The rotor core of this servo motor is a stack of 120 equal sheets, 60 mm long. It carries ten magnets and turns the shaft. Design the sheet; 2.4 million are needed a year.

From the axis:
- Shaft: 36.06 across, with one slot 5 wide whose floor lies 16.4 from the axis. The stack is pressed on cold.
- Magnets: ten, evenly spaced, 18.4 wide, flat underneath and 5.5 thick at the middle. Their crests must lie at radius 36. They are glued on, then wrapped.
- A balance ring, 68 across, bears on each end of the stack.

Peak torque is 28.65 N m in either direction, with frequent reversals, so spare inertia is unwelcome. Speed goes up to 3,000 rpm. The magnets must find their places without a jig at every pole.

The sheet carries the magnets' flux from pole to pole, so it is stamped from 0.5 mm M400-50A, like most motor cores of this size.

Ten flats at radius 30.5 put the crests of 5.5 mm magnets at 36. Between flats stands a nib 0.8 mm high. Each magnet drops between two nibs with 0.1 mm of play, so the nibs space the magnets for gluing and also take side force.

The 36 mm bore is 0.06 mm tight on the shaft. A tab 4.9 wide and 1.5 deep enters the shaft's slot with 0.1 mm of play. It lines the sheets up and holds the torque if the fit slackens. If the 120 tabs took it all, each would see about 14 N.

Ten 6 mm holes at radius 24.5 take 0.13 kg out of the stack. They lie under the magnets' middles, where the flux parts to both sides, and leave 3 mm of steel below each flat.

The model, in CadQuery:

```python
"""Rotor lamination."""

import math
import cadquery as cq

SHEET = 0.5
POLES = 10  # north and south in turn
ROTOR_FLAT = 30.5
MAGNET_WIDE = 18.4
MAGNET_PLAY = 0.1
NIB = 0.8
LIGHT_HOLE_D, LIGHT_HOLE_R = 6, 24.5
SEAT_D = 36
TAB_WIDE, TAB_DEEP, TAB_PLAY = 5, 1.5, 0.1


def polar(r, degrees):
    return r * math.cos(math.radians(degrees)), r * math.sin(math.radians(degrees))


def turned(x, y, degrees):
    c, s = polar(1, degrees)
    return x * c - y * s, x * s + y * c


def rotor_line():
    """Ten flats for the magnets, with a nib between each two."""
    half = (MAGNET_WIDE + MAGNET_PLAY) / 2
    return [turned(x, y, 360 / POLES * k) for k in range(POLES) for x, y in ((ROTOR_FLAT + NIB, -half), (ROTOR_FLAT, -half), (ROTOR_FLAT, half), (ROTOR_FLAT + NIB, half))]


seat = cq.Workplane("XY").circle(SEAT_D / 2).extrude(SHEET)
tab = cq.Workplane("XY").center(-SEAT_D / 2, 0).rect(2 * TAB_DEEP, TAB_WIDE - TAB_PLAY).extrude(SHEET)
light_holes = (
    cq.Workplane("XY")
    .polarArray(LIGHT_HOLE_R, 0, 360, POLES)
    .circle(LIGHT_HOLE_D / 2)
    .extrude(SHEET)
)

result = (
    cq.Workplane("XY")
    .polyline(rotor_line())
    .close()
    .extrude(SHEET)
    .cut(seat)
    .union(tab)
    .cut(light_holes)
)
```
